- Upright hinge pin of a sprung blade that feels crop stalks. It turns with the blade and drives an angle encoder above and a damper below.
- Datum: the pin's middle; everything is symmetrical about it.
- Two blade holders, 26 mm long, centred 26 mm from the middle. They must not slip on the pin.
- Between them, torsion springs of 8.6 mm inside diameter.
- Loose 2 mm collars from 39 to 41 mm, then ball bearings 6 × 13 × 5 from 41 to 46 mm.
- Encoder hub and damper rotor: 6 mm bores with a flat 2.5 mm from the axis, from 51.5 mm outward. Their covers close at 61.3 mm.
- Worst load: 190 N across the pin from each holder, square to the blade, when the blade is forced against its stop.
- Dew and dust; six a year.

Bearings and sensors want 6 mm ends, and the collars want shoulders, so the middle is 7 mm. Its weakest section is at the 2 mm cross hole that pins each holder. Even with the 190 N taken at the holder's middle, 17.5 mm from the bearing, the 3.3 N m gives about 190 MPa there, under the 240 or so at which 303 yields.

The 7 mm part is 78 mm long and leaves 0.8 mm a side inside the springs. Its shoulders locate the collars, and through them the inner rings.

The pin is turned from both ends and ground between centres, which keeps both journals in line. Only the bearing seats are 6.005 mm, for a press fit; the ends beyond are 5.98 and the middle is 6.98, so everything else slides on. Milled flats 10 mm long drive encoder and damper. At 122 mm overall, the pin stops 0.3 mm short of each cover.

CAD program (CadQuery, mm):

```python
"""Pivot pin. Springs and knuckles ride on its thicker middle; the flats drive encoder and damper."""

import cadquery as cq

PADDLE_H = 78
NOTCH_H = 26
KNUCKLE_Z = (PADDLE_H + NOTCH_H) / 4
PIN_D, ARBOR_D, PIN_END, PIN_FLAT, CROSS_PIN = 6, 7, 61, 2.5, 2
JOURNAL, SLIDE_FIT = PIN_D + 0.005, 0.02  # k5 under the bearings only; knuckles, encoder and damper slide on
END_T = 8
END_Z = 41
PIVOT_W = 5
JOURNAL_END = END_Z + PIVOT_W + 0.5
CASE_Z = END_Z + END_T


def turn(points):
    """Revolves (diameter, z) points about z."""
    profile = cq.Workplane("XZ").polyline([(d / 2, z) for d, z in points]).close()
    return profile.revolve(360, (0, 0), (0, 1))


end, shoulder = PIN_D - SLIDE_FIT, PADDLE_H / 2
half = [(0, PIN_END), (PIN_D - 0.8, PIN_END), (end, PIN_END - 0.4), (end, JOURNAL_END), (JOURNAL, JOURNAL_END), (JOURNAL, shoulder), (ARBOR_D - SLIDE_FIT, shoulder)]
pin = turn(half + [(d, -z) for d, z in reversed(half)])

flat = cq.Workplane("XY", origin=(0, PIN_FLAT - SLIDE_FIT, CASE_Z + 2)).box(
    2 * PIN_D, PIN_D, PIN_END - CASE_Z - 2, centered=(True, False, False)
)
cross_holes = (
    cq.Workplane("XZ")
    .pushPoints([(0, -KNUCKLE_Z), (0, KNUCKLE_Z)])
    .circle(CROSS_PIN / 2)
    .extrude(PIN_D, both=True)
)

result = pin.cut(flat).cut(flat.mirror("XY")).cut(cross_holes)
```
